This is the floor of an open freezer rack, 550 mm long and 140 mm deep. It carries four 5 N boxes and slides lengthwise on a flat, often icy freezer shelf under a full rack of 111 N. Measure from the rack's centre in plan, with x along its length, y to the rear and z up from the freezer shelf. Five uprights stand on the floor at z = 2.4, on 13 mm wide feet from y = -68 to 57. The feet run inward from x = ±275 at the ends, and to the right from the other three uprights, which are centred on x = -137.25, 0 and 137.25. Behind them, 26 mm strips centred on those three uprights, and a 13 mm flange at each end, present rear faces at y = 69.4. The floor must tie these together. Gloved hands reach over the front edge. The brake's tightest inside radius is one sheet thickness, and 2,000 are needed a year.

The floor has to slide, stay square with the uprights and spare gloves. I laser cut it from 0.6 mm stainless 304 and fold it on the brake.

The front edge is hemmed under by 8 mm. Two sheets and a 1.2 mm gap, the tightest fold allowed, give exactly the 2.4 mm floor height. The hem is also the front runner.

At the rear the floor must come down to the same level. It falls at 10° from y = 58.5, just behind the feet, and its last bend touches the freezer shelf. From there a lip rises to z = 15.8, with its inner face at y = 69.4 against the strips and end flanges.

Three spot welds hold each foot. The lip has two on each strip, which stop it turning, and one at each end flange. The sheet is 548 mm long, so it ends 1 mm inside the rack's end faces.

The part in FreeCAD (millimetres):

```python
"""Deck."""

from math import cos, radians, sin, tan

import FreeCAD as App
import Part
from FreeCAD import Vector

LENGTH = 550
DEPTH = 140
COLUMNS = 4
THICK = 0.8  # end walls
THIN = 0.6  # decks, dividers, shelves and strips
CORNER_R = 2  # free corners of all flanges
DECK_LENGTH = LENGTH - 2 * THICK - 0.4  # ends 1 inside each end face of the rack
HEM_WIDTH = 8  # folded under along the front edge
HEM_HEIGHT = 4 * THIN  # open, since the brake folds 304 no tighter than one thickness
DECK_R = 1.5 * THIN  # on the centre line of the sheet
NOSE_Y, DECK_Z = (HEM_HEIGHT - DEPTH) / 2, HEM_HEIGHT - THIN / 2
LIP_HEIGHT = 14  # the rear lips, the strips and the end walls' stops form a frame that keeps the rack square
LIP_Y = (DEPTH - THIN) / 2
LIP_TOP = HEM_HEIGHT + LIP_HEIGHT - THIN
HEEL_ANGLE = 10  # the floor falls to the bend of its lip; this heel and the hem are the runners
HEEL_Z = HEM_HEIGHT / 2 - DECK_R * tan(radians(45 + HEEL_ANGLE / 2))
KNEE_Y = LIP_Y - (DECK_Z - HEEL_Z) / tan(radians(HEEL_ANGLE))
END_X = (LENGTH - THICK) / 2
SHELF_WIDTH = (LENGTH - 2 * THICK - (COLUMNS - 1) * THIN) / COLUMNS
COLUMN_PITCH = SHELF_WIDTH + THIN
SHELF_XS = [(i - (COLUMNS - 1) / 2) * COLUMN_PITCH for i in range(COLUMNS)]
DIVIDER_XS = [x + COLUMN_PITCH / 2 for x in SHELF_XS[:-1]]
DIMPLE_D, DIMPLE_DEPTH = 3, 0.1
WELD_OFFSET = 7.5  # from the sheet beside the lap: room for an electrode of 13
TAB_WELD_PITCH, TAB_WELD_Y = 53, -2
TAB_WELD_XS = [x + WELD_OFFSET for x in (-END_X, *DIVIDER_XS)] + [END_X - WELD_OFFSET]
LIP_WELD_XS = TAB_WELD_XS + [x - WELD_OFFSET for x in DIVIDER_XS]  # two on each strip, which make a rigid corner
LIP_WELD_EDGE = 5.5  # from the lip's edge


def bend(y, z, radius, start, end):
    """Returns the start, middle and end of an arc about (y, z), with angles in degrees from +y."""
    angles = [radians(a) for a in (start, (start + end) / 2, end)]
    return [Vector(-DECK_LENGTH / 2, y + radius * cos(a), z + radius * sin(a)) for a in angles]


def sheet_side(offset):
    """Returns the edges of one side of the sheet, from the hem's edge to the lip's, and its two end points."""
    first = Vector(-DECK_LENGTH / 2, HEM_WIDTH - DEPTH / 2, THIN / 2 - offset)
    last = Vector(-DECK_LENGTH / 2, LIP_Y - offset, LIP_TOP)
    bend_z = DECK_Z - DECK_R
    nose = bend(NOSE_Y, HEM_HEIGHT / 2, DECK_R + offset, 270, 90)
    knee = bend(KNEE_Y - DECK_R * tan(radians(HEEL_ANGLE / 2)), bend_z, DECK_R + offset, 90, 90 - HEEL_ANGLE)
    heel = bend(LIP_Y - DECK_R, HEM_HEIGHT / 2, DECK_R - offset, -90 - HEEL_ANGLE, 0)
    edges = []
    start = first
    for points in (nose, knee, heel):
        edges.append(Part.LineSegment(start, points[0]).toShape())
        edges.append(Part.Arc(*points).toShape())
        start = points[2]
    edges.append(Part.LineSegment(start, last).toShape())
    return edges, first, last


def dimple(center, axis):
    """Returns the cutter of a weld dimple, centred on the face of the sheet."""
    return Part.makeCylinder(DIMPLE_D / 2, 2 * DIMPLE_DEPTH, center - axis * DIMPLE_DEPTH, axis)


outer, outer_first, outer_last = sheet_side(THIN / 2)
inner, inner_first, inner_last = sheet_side(-THIN / 2)
lip_end = Part.LineSegment(outer_last, inner_last).toShape()
leaf_end = Part.LineSegment(inner_first, outer_first).toShape()
profile = Part.Face(Part.Wire(outer + [lip_end] + inner[::-1] + [leaf_end]))
part = profile.extrude(Vector(DECK_LENGTH, 0, 0))

# the corners of the leaf and the lip are the only edges as long as the sheet is thick
corners = [e for e in part.Edges if abs(e.Length - THIN) < 1e-5]
part = part.makeFillet(CORNER_R, corners)

dimples = [
    dimple(Vector(x, TAB_WELD_Y + i * TAB_WELD_PITCH, DECK_Z - THIN / 2), Vector(0, 0, 1))
    for x in TAB_WELD_XS
    for i in (-1, 0, 1)
]
dimples += [dimple(Vector(x, DEPTH / 2, LIP_TOP - LIP_WELD_EDGE), Vector(0, 1, 0)) for x in LIP_WELD_XS]

result = part.cut(dimples)
Part.show(result)
```
